A toy mouse needs a tail that also glows, so that a cat sees it in the evening. The tail comes out of the rump through a 2.7 mm round hole, and is fitted from inside.

Datum is the flat seat inside the rump, square to the hole. Behind it, two ribs stand 5.7 mm apart, one on each side of the hole. The light is an LED with a face of 3.5 x 2.8 mm and a depth of 1.9 mm, shining along the hole. A fixed stop stands 3 mm behind the seat and can back it.

The hole points 7.4° below level and the seat is 17 mm above the floor. The tail may reach 54 mm beyond the seat and should clear the floor when the toy stands. Cats will pull at it with up to 50 N, and it must not hurt them or the furniture. 200,000 a year.

Translucent TPU does both jobs: it bends under a paw and it guides light. The rod is 2.8 mm thick, so the 2.7 mm hole grips it.

A collar of 5.5 x 4.8 mm lies against the seat and takes the pull. Its flat sides sit between the ribs and set which way the tail curves. The collar's back holds a cup 1 mm deep, 0.03 mm tight on the LED, whose face lies right against the rod's root. The 1 mm of collar ahead of the LED and its own 1.9 mm fill the space to the stop but for 0.1 mm, so neither can work loose backwards.

At 50 N the rod carries 50 / 6.2 mm² = 8 MPa. TPU stretches a good deal at that, so whether the collar stays behind the hole has to be tested.

The rod is 44.5 mm long, in one arc of 15°. An even arc lets it be threaded out through the hole, and lets the mould part in the plane of the curve. A slide forms the cup.

The part in FreeCAD (millimetres):

```python
"""Tail. A light guide: the lamp lies against its flat root at the origin, and it curves in the XY plane. The seat in the rump lies at Y = 1."""

import math
import FreeCAD as App
import Part
from FreeCAD import Vector

ROOT_R = 0.5
PRESS = 0.03
TAIL_D, TAIL_L, TAIL_BEND = 2.8, 44.5, 15  # one gentle arc toward +X, the toy's own left
TAIL_COLLAR, TAIL_COLLAR_T = (5.5, 4.8), 1  # its flats lie between the two ribs behind the seat and set the way it curves
LED = (3.5, 2.8, 1.9)
LED_CUP = 1
TAIL_R = TAIL_L / math.radians(TAIL_BEND)

root = Part.Face(Part.Wire(Part.Circle(Vector(0, 0, 0), Vector(0, 1, 0), TAIL_D / 2).toShape()))
tail = root.revolve(Vector(TAIL_R, 0, 0), Vector(0, 0, -1), TAIL_BEND)
tip = [e for e in tail.Edges if e.CenterOfMass.y > 0.9 * TAIL_L]
tail = tail.makeFillet(TAIL_D / 2 - 0.4, tip)

width, height = TAIL_COLLAR
collar = Part.makeBox(width, LED_CUP + TAIL_COLLAR_T, height, Vector(-width / 2, -LED_CUP, -height / 2))
collar = collar.makeFillet(ROOT_R, [e for e in collar.Edges if e.BoundBox.YLength > LED_CUP])
tail = tail.fuse(collar).removeSplitter()

width, height = LED[0] - PRESS, LED[1] - PRESS
tail = tail.cut(Part.makeBox(width, LED_CUP, height, Vector(-width / 2, -LED_CUP, -height / 2)))

result = tail
Part.show(result)
```
